Design the top of the flat box in which a high-vacuum gate valve slides. Origin: the axis of the 318 mm port; x runs the way the gate opens.

**Below it**
- The side wall, 12 mm thick and 430 mm apart outside. It closes round the port at x = -215 mm, with both corners cut off by 95 mm at 45° and bent to 24 mm inside radius. At x = 640 mm the box ends at a service flange.
- The gate's seat ring, 350 mm outside, round the port.

**Above it**
- The pump's flange, 425 mm outside, round the port.
- Stiffening ribs across the box at x = 295 and 535 mm, and at 415 mm on either side of the pad.
- A pad at x = 375 mm for the gate's actuator. Its 25 mm shaft passes through into the box. The lower of its two PTFE-lined wrapped bushes, 28 mm outside and 8 mm long, sits in this part, in line with one in the pad.

Air presses on it with 0.1 MPa. All joints are vacuum-tight. Ten a year.

The roof is a flat plate that everything else is welded to, so it is laser-cut from 8 mm 304L, the same steel as a vacuum weldment round it would use.

- **Outline:** 855 x 430 mm, flush with the outside of the wall. Its corners have 36 mm radius, the wall's 24 mm bend plus its 12 mm thickness, so one weld can follow the edge.
- **Thickness:** 8 mm is also the bush's length, so the bush is held over all of it. Resting on the walls alone, over 406 mm, the plate would see 0.75 x 0.101 x 406² / 8² = 195 MPa, more than 304L's yield of about 170. It therefore relies on the ribs, which stand 120 mm apart.
- **Port:** 318 mm, level with seat and flange, so it doesn't narrow the way to the pump.
- **Bush seat:** 28 H7, 28.00 to 28.02 mm, for a press fit, since wrapped bushes are made oversize for such a seat. A hole of 27.98 mm would close the bush by at least another 0.02 mm and could pinch the shaft, and cut to that size by the laser it would leave nothing to bore. The laser therefore cuts it to 26 mm, which leaves 1 mm all round. It is bored to size only after the pad is welded on and the stress relieved, in line with the upper bush. Finished earlier, it would move with the welding and the shaft would bind.

The part in FreeCAD (millimetres):

```python
"""Valve roof."""

import FreeCAD as App
import Part
from FreeCAD import Vector

ISO_BORE = 318
BORING = 2  # the laser cuts the bush's hole this much under 28; it is bored to 28 H7 after welding
VALVE_W = 430
VALVE_END = 640
VALVE_CORNER = 95
VALVE_T = 8
VALVE_WALL = 12
VALVE_BEND = 2 * VALVE_WALL
YOKE_X = 200
GATE_CRANK = 175
GATE_SHAFT_X = YOKE_X + GATE_CRANK
GATE_BUSH_D = 28


def valve_outline():
    w = VALVE_W / 2
    return [(VALVE_END, w), (VALVE_CORNER - w, w), (-w, w - VALVE_CORNER), (-w, VALVE_CORNER - w), (VALVE_CORNER - w, -w), (VALVE_END, -w)]


def make_valve_floor():
    points = [Vector(x, y, 0) for x, y in valve_outline()]
    plate = Part.Face(Part.makePolygon(points + points[:1])).extrude(Vector(0, 0, VALVE_T))
    corners = [e for e in plate.Edges if e.BoundBox.ZLength > VALVE_T / 2 and e.CenterOfMass.x < 0]
    plate = plate.makeFillet(VALVE_BEND + VALVE_WALL, corners)
    return plate.cut(Part.makeCylinder(ISO_BORE / 2, VALVE_T))


bush_hole = Part.makeCylinder((GATE_BUSH_D - BORING) / 2, VALVE_T, Vector(GATE_SHAFT_X, 0, 0))

result = make_valve_floor().cut(bush_hole)
Part.show(result)
```
